Close the gap round the rear end of a low robot, between its cover and the floor. 150 a year, indoors, where people will kick it. The customer wants no screws or joints on the rear face.

Datum: the robot's middle, on the floor; y rearward. The cover's rim is at 140. Its outline is 700 wide, with an end that bulges to y = 440 on a radius of 1,500, and corners of 80. Stay at least 5 inside it. A rubber safety strip passes below, with its top at 25.5. Round the end it rises to 30, from 5.5 inside the outline outward.

On each side a frame bracket has its outer face at x = 342.8, with M4 threads at y = 222, heights 52 and 112. Removable side covers begin at y = 212. Two steel stays at x = ±95 stand 7.7 inside the cover's outline. Inside, the steel base plate has its top at 26 and can be tapped.

With no joint allowed on the rear face, one strip has to run from side cover to side cover. It is 1.2 mm DC01 steel, about 1.02 m long and 111 high, laser-cut flat and then rolled. That needs no die, and the steel takes spot welds and powder coat.

The strip follows the cover's outline 6 mm inside it: 1,494 at the end and 74 at the corners. Between two radii there is a flat of 2 mm. It stands from 26 to 137, half a millimetre above the safety strip's low part and 3 below the cover. Round the end, where the safety strip rises to 30, the skirt stands half a millimetre inside it.

Its inner face passes the two stays at 0.5 mm. A kick pushes it on to them before it can dent far.

The only screws in sight are at the ends, two on each flank. Their holes are 5.5 for M4, so the skirt can be shifted until the seam to the side cover is even. Two angles spot-welded inside hold the rear down, out of sight.

The model, in OpenSCAD:

```openscad
// Rear skirt. y points rearward from the robot's middle; z = 0 is the skirt's lower edge, 26 above the floor.

$fn = 96;

WIDTH = 700;
LENGTH = 880;
END_R = 1500;
CORNER_R = 80;
SKIRT_INSET = 6;
SKIRT_Z = 26;
SKIRT_TOP = 137;
SKIRT_T = 1.2;
SKIRT_FLAT = 2;  // a short flat between two rolled radii
SKIRT_SEAM = 0.6;
SKIRT_SEAM_Y = 212;
BRACKET_Z = 82;
SKIRT_SCREWS = [10, 30];
CLEAR_5 = 5.5;
SIDES = [1, -1];  // the two ways along an axis

span = END_R - CORNER_R;
half = asin((WIDTH / 2 - CORNER_R) / norm([span, SKIRT_FLAT])) - atan2(SKIRT_FLAT, span);
corner_x = WIDTH / 2 - CORNER_R;
corner_y = LENGTH / 2 - END_R + span * cos(half) - SKIRT_FLAT * sin(half);
seam_y = SKIRT_SEAM_Y + SKIRT_SEAM / 2;

SKIRT_SCREW_ZS = [for (way = SIDES) BRACKET_Z + way * SKIRT_SCREWS[1] - SKIRT_Z];

function arc(centre, radius, from, to) =
    [for (i = [0 : $fn])
        let (angle = from + (to - from) * i / $fn)
        centre + radius * [cos(angle), sin(angle)]];

function reversed(points) = [for (i = [len(points) - 1 : -1 : 0]) points[i]];

// A line along the skirt, from the seam at +x round to the one at -x.
function skirt_line(inset) = concat(
    [[WIDTH / 2 - inset, seam_y]],
    arc([corner_x, corner_y], CORNER_R - inset, 0, 90 - half),
    arc([0, LENGTH / 2 - END_R], END_R - inset, 90 - half, 90 + half),
    arc([-corner_x, corner_y], CORNER_R - inset, 90 + half, 180),
    [[-(WIDTH / 2 - inset), seam_y]]
);

// On the +x or the -x side: own z points inward.
module inward(way, x, y, z) {
    translate([way * x, y, z])
        rotate([0, -way * 90, 0])
            children();
}

difference() {
    linear_extrude(height = SKIRT_TOP - SKIRT_Z)
        polygon(concat(
            skirt_line(SKIRT_INSET),
            reversed(skirt_line(SKIRT_INSET + SKIRT_T))
        ));

    for (way = SIDES, z = SKIRT_SCREW_ZS)
        inward(way, WIDTH / 2, SKIRT_SEAM_Y + SKIRT_SCREWS[0], z)
            cylinder(d = CLEAR_5, h = 2 * SKIRT_INSET);
}
```
